Design the outer lid of a drone's radar box. A 60 GHz radar looks out through it, and it must keep out rain and dust to IP54. We need 400 a year.

Depths are measured inward from the box's outer face, in mm, from the centre of its recess. The recess is 93.5 x 26, corner radius 10, and 1.9 deep. It ends on a ledge 1.8 wide round an opening of 89.9 x 22.4. A foam gasket, 1 thick, lies on the ledge and should be squeezed to 0.7.

The radar, 42 long and 20 high, has its front at depth 3.5. Its two ears, 48 apart lengthwise, have their outer faces at depth 6.3 and must be held down on their posts. Holes of 2.4 mm lead through posts and ears from the back of the box, and no screw may show on the outside. The lid should lie flush, since the aircraft may brush walls.

Radar waves have to pass, so metal is out. PA12, sintered and painted, suits the lid and its bosses at this number. The loss through lid and paint is to be tested.

The plate is 93.1 x 25.6 x 1.2, with 0.2 mm of play all round. Lying flush in the 1.9 mm recess, it squeezes the gasket to 0.7 mm.

Two 5.5 mm bosses, 5.1 long, reach down to the ears. Screws of 2.2 mm come from behind through the ears and pull the lid inward, so the same pair clamps the radar and closes the seal. Their 1.75 mm pilot holes stop 0.8 mm short of the outer face.

A lip, 1 thick and 2 deep, stiffens the plate and keeps the gasket on its ledge. It can't go much deeper: the room inside it is 19.8 high, less than the radar, which begins 0.3 mm beyond it. The outer face has one shallow slot-shaped mark.

CAD program (CadQuery, mm):

```python
"""Side radar cover. x points outward, with the box's outer face at x = 6.8; y runs lengthwise and z up from the recess's centre."""

import cadquery as cq

POST_D = 5.5
CAMERA_PLATE = 1.2
SIDE_RADAR_L = 100
RADAR_BOX_H = 32.5
SIDE_RADAR_OUT = 6.8
RADAR_COVER_H = 26
RADAR_COVER_T = 1.2
RADAR_EARS = 48
RADAR_SEAT = -7.5
RADAR_LEDGE = 1.8
RADAR_LIP = (1, 2)
PILOT = {2.2: 1.75, 2.9: 2.3}


def along(x):
    """Sketch plane (y, z) at that offset; it extrudes to +x."""
    return cq.Workplane("YZ", origin=(x, 0, 0))


def rods(d, a, b):
    """Feature: round bosses, or holes, at both ears from x = a to x = b."""
    return along(a).rarray(RADAR_EARS, 1, 2, 1).circle(d / 2).extrude(b - a)


def radar_cover_size(length, inset):
    """Length, height and corner radius."""
    return length - (RADAR_BOX_H - RADAR_COVER_H) - 2 * inset, RADAR_COVER_H - 2 * inset, 10 - inset


def radar_cover_block(length, out, inset, depth):
    l, h, r = radar_cover_size(length, inset)
    return along(out - RADAR_COVER_T).rect(l, h).extrude(depth).edges("|X").fillet(r)


length = SIDE_RADAR_L
out = SIDE_RADAR_OUT
mark = True

lip = radar_cover_block(length, out, RADAR_LEDGE + 0.3, -RADAR_LIP[1]).cut(
    radar_cover_block(length, out, RADAR_LEDGE + 0.3 + RADAR_LIP[0], -RADAR_LIP[1])
)

cover = (
    radar_cover_block(length, out, 0.2, RADAR_COVER_T)
    .union(lip)
    .union(rods(POST_D, out + RADAR_SEAT + CAMERA_PLATE, out - RADAR_COVER_T))
    .cut(rods(PILOT[2.2], out + RADAR_SEAT, out - 0.8))
)
if mark:
    cover = cover.cut(along(out).center(-length / 3, 0).slot2D(9, 1.6).extrude(-0.35))

result = cover
```
